The upper frame of a robot stand has four sides; this is one side. It spans the 400 mm between two upright legs of 45 mm slotted profile (10 mm slots), with its top level with theirs.

A steel plate lies on top. One M8 countersunk screw per side pulls the plate down at mid-span, into a nut that must be held in the rail. When the robot stops hard it tilts the plate with 800 N m, and opposite rails are 445 mm apart.

At each end M8 screws run lengthwise into the rail, with their heads in the leg's slot. The legs have key access at 22.5 and 67.5 mm below the top. Bought corner brackets for 10 mm slots go underneath, into rail and leg. Leave the space lower than 150 mm under the plate free for equipment. 4,000 a year.

The plate screw can pull at mid-span with 800 / 0.445 = 1.8 kN, so the rail works as a beam and its end joints must not rock. A 45 × 90 mm slotted profile, standing on edge, answers both. It is twice as deep as the legs are wide, and each end has two cores 45 mm apart. Two screws make a couple there; with one, the rail could turn about it.

The profile is 6063-T6, sawn square to 400 mm. Nothing else is cut on the outside. Both cores are tapped M8 at both ends, 24 mm deep, which is three diameters. They line up with the key holes in the legs.

The slots do the rest. The upper one holds the nut for the plate screw and lets it slide to the hole; the lower one takes the corner brackets. At 90 mm deep the rail leaves the equipment space free.

The model, in build123d:

```python
"""Top rail. It lies along z, from one end at z = 0; y points up, and its top is at y = 45."""

from typing import NamedTuple
from build123d import *

PITCH = {2: 0.4, 3: 0.5, 4: 0.7, 5: 0.8, 6: 1, 8: 1.25}
STAND_WIDTH = 490
PROFILE, PROFILE_CORE, SLOT, SLOT_LIP, SLOT_WIDTH, SLOT_DEPTH = 45, 6.8, 10, 4.5, 20, 13.5  # 45 series, slot 10
RAIL_LENGTH = STAND_WIDTH - 2 * PROFILE
FLIP = Rot(180, 0, 0)


def section(*corners):
    """Half section of a round piece through its corners (r, z); a third number chamfers that corner."""
    points = []
    for before, here, after in zip(corners[-1:] + corners[:-1], corners, corners[1:] + corners[:1]):
        corner = Vector(here[:2])
        points += [corner + (Vector(other[:2]) - corner).normalized() * here[2] for other in (before, after)] if here[2:] else [corner]
    with BuildSketch(Plane.XZ) as half:
        with BuildLine():
            Polyline(points, close=True)
        make_face()
    return half.sketch


class Holes(NamedTuple):
    """Like holes, each going down the z axis of its place. A tapped hole is drawn at the thread's diameter, with its drilled end below."""

    name: str
    places: list
    d: float
    depth: float
    pitch: float = 0  # tapped
    reamed: bool = False
    through: bool = False
    sink: float = 0  # countersink's diameter
    flat: bool = False  # a counterbore

    @property
    def drill(self):
        return round(self.d - self.pitch - (0.2 if self.d <= 13 else 0.5) * self.reamed + 0.001, 1)

    @property
    def drilled(self):
        return self.depth + (0 if self.through else 3 * self.pitch + self.reamed)


def tapped(name, places, d, depth, through=False, pitch=None):
    return Holes(name, places, d, depth, pitch or PITCH[d], through=through)


def cut(*patterns):
    """Takes hole patterns out of the part in hand."""
    for holes in patterns:
        r, core, lead = holes.d / 2, holes.drill / 2, 0.4
        mouth = [(0, lead), (holes.sink / 2 + lead, lead), (r, r - holes.sink / 2)] if holes.sink else [(0, lead), (r, lead)]
        depth = holes.drilled if holes.reamed else holes.depth
        end = [(0, -depth)] if holes.through or holes.flat else [(core, -depth), (core, -holes.drilled), (0, -holes.drilled - 0.6 * core)]
        corners = list(dict.fromkeys(mouth + [(r, -depth)] + end))
        tool = Solid.revolve(section(*corners).face(), 360, Axis.Z)
        add([at * tool for at in holes.places], mode=Mode.SUBTRACT)


def arm_seams(length):
    """The middles of the rail's two ends, each with z pointing into the rail, which runs along z from 0 to its length."""
    return Location(), Pos(0, 0, length) * FLIP


def profile_section(cells):
    """Slotted profile, one or two cells high along y."""
    half, centres = PROFILE / 2, [(0, (k - (cells - 1) / 2) * PROFILE) for k in range(cells)]
    slot = [(half + 1, SLOT / 2), (half - SLOT_LIP, SLOT / 2), (half - SLOT_LIP, SLOT_WIDTH / 2), (half - SLOT_DEPTH + 4, SLOT_WIDTH / 2), (half - SLOT_DEPTH, SLOT_WIDTH / 2 - 4)]
    slots = [Pos(centre) * Rot(0, 0, angle) for centre in centres for angle in (0, 180)] + [Pos(centres[-1]) * Rot(0, 0, 90), Pos(centres[0]) * Rot(0, 0, 270)]
    with BuildSketch() as outline:
        RectangleRounded(PROFILE, cells * PROFILE, 3)
        with Locations(slots):
            Polygon(*slot, *[(x, -y) for x, y in slot[::-1]], align=None, mode=Mode.SUBTRACT)
        with Locations(centres):
            Circle(PROFILE_CORE / 2, mode=Mode.SUBTRACT)
        with GridLocations(PROFILE - 12.5, cells * PROFILE - 12.5, 2, 2):
            Rectangle(6.5, 6.5, mode=Mode.SUBTRACT)
        if cells == 2:
            Polygon((6, -13.5), (19, -7), (19, 7), (6, 13.5), (-6, 13.5), (-19, 7), (-19, -7), (-6, -13.5), align=None, mode=Mode.SUBTRACT)
    return outline.sketch


def core_places(cells, length):
    return [seam * Pos(0, (k - (cells - 1) / 2) * PROFILE) * FLIP for seam in arm_seams(length) for k in range(cells)]


def profile_holes(cells, length, ends=2):
    return tapped("core", core_places(cells, length)[:cells * ends], 8, 24, True)


def profile(cells, length, ends=2, *more):
    with BuildPart() as bar:
        extrude(profile_section(cells), length)
        cut(profile_holes(cells, length, ends), *more)
    return bar.part


result = profile(2, RAIL_LENGTH)
```
